Where a bundle of seven lines enters a robot's wrist fork, it must be held so that twist from the rolling forearm doesn't travel further. This part holds the rubber grommet round the bundle.
- Datum: the forearm's axis. The fork's foot has a 64 mm hole there.
- Two M4 threads lie on a 75 mm circle, at 45° and 225°.
- The grommet is slit. Its groove fits a 22 mm hole and is 2 mm wide; its rims are 27 mm across.
- The lines, up to 5 mm thick, already have their plugs, which don't pass the grommet's hole beside the other lines.
- A frame of 82 × 72 mm with 8 mm corners surrounds the place.
- Dry, inside the arm. Make 400 a year.

The grommet's groove asks for 2 mm sheet, so this is a flat strip across the hole. I cut it by laser from DC01 and zinc plate it.

Finished lines can't be threaded through a closed hole. So the 22 mm hole opens to one long side by a mouth 9 mm wide: the 5 mm lines are laid in from the side, and the slit grommet is wrapped round them and pushed in. The mouth takes about 48° of the hole's rim, and the rest still holds the grommet.

The strip is 32 mm wide, which leaves 5 mm of steel beside the hole on the closed side, the only bridge between the two ends. It is 85 mm long with round ends, 5 mm past the centres of its 4.5 mm screw holes. Lying at 45°, along the line of the threads, it clears the frame by about 1 mm.

The model, in build123d:

```python
"""Forearm clamp plate."""

import math
from collections import namedtuple
from build123d import *

Ring = namedtuple("Ring", "pcd count m start", defaults=(0,))  # a circle of screws
Grommet = namedtuple("Grommet", "hole bore od flange")
SHEET = 2
CLEAR = {3: 3.4, 4: 4.5, 5: 5.5, 6: 6.6, 8: 9, 12: 14}
FOREARM_GROMMET = Grommet(22, 16, 27, 2)
CLAMP_MOUTH = 9
CLAMP_4 = (85, 32)
CLAMP_4_RING = Ring(75, 2, 4, 45)


def polar(radius, angle):
    return radius * math.cos(math.radians(angle)), radius * math.sin(math.radians(angle))


def ring(screws, x=0, y=0):
    spots = [polar(screws.pcd / 2, screws.start + 360 * k / screws.count) for k in range(screws.count)]
    return [(x + u, y + v) for u, v in spots]


def lid(shape, spots):
    with BuildPart() as plate:
        with BuildSketch():
            add(shape)
            with Locations(*spots):
                Circle(CLEAR[4] / 2, mode=Mode.SUBTRACT)
        extrude(amount=SHEET)
    return plate.part


with BuildSketch() as shape:
    SlotOverall(*CLAMP_4, CLAMP_4_RING.start)
    Circle(FOREARM_GROMMET.hole / 2, mode=Mode.SUBTRACT)
    Rectangle(CLAMP_MOUTH, CLAMP_4[1], CLAMP_4_RING.start, align=(Align.CENTER, Align.MIN), mode=Mode.SUBTRACT)

result = lid(shape.sketch, ring(CLAMP_4_RING))
```
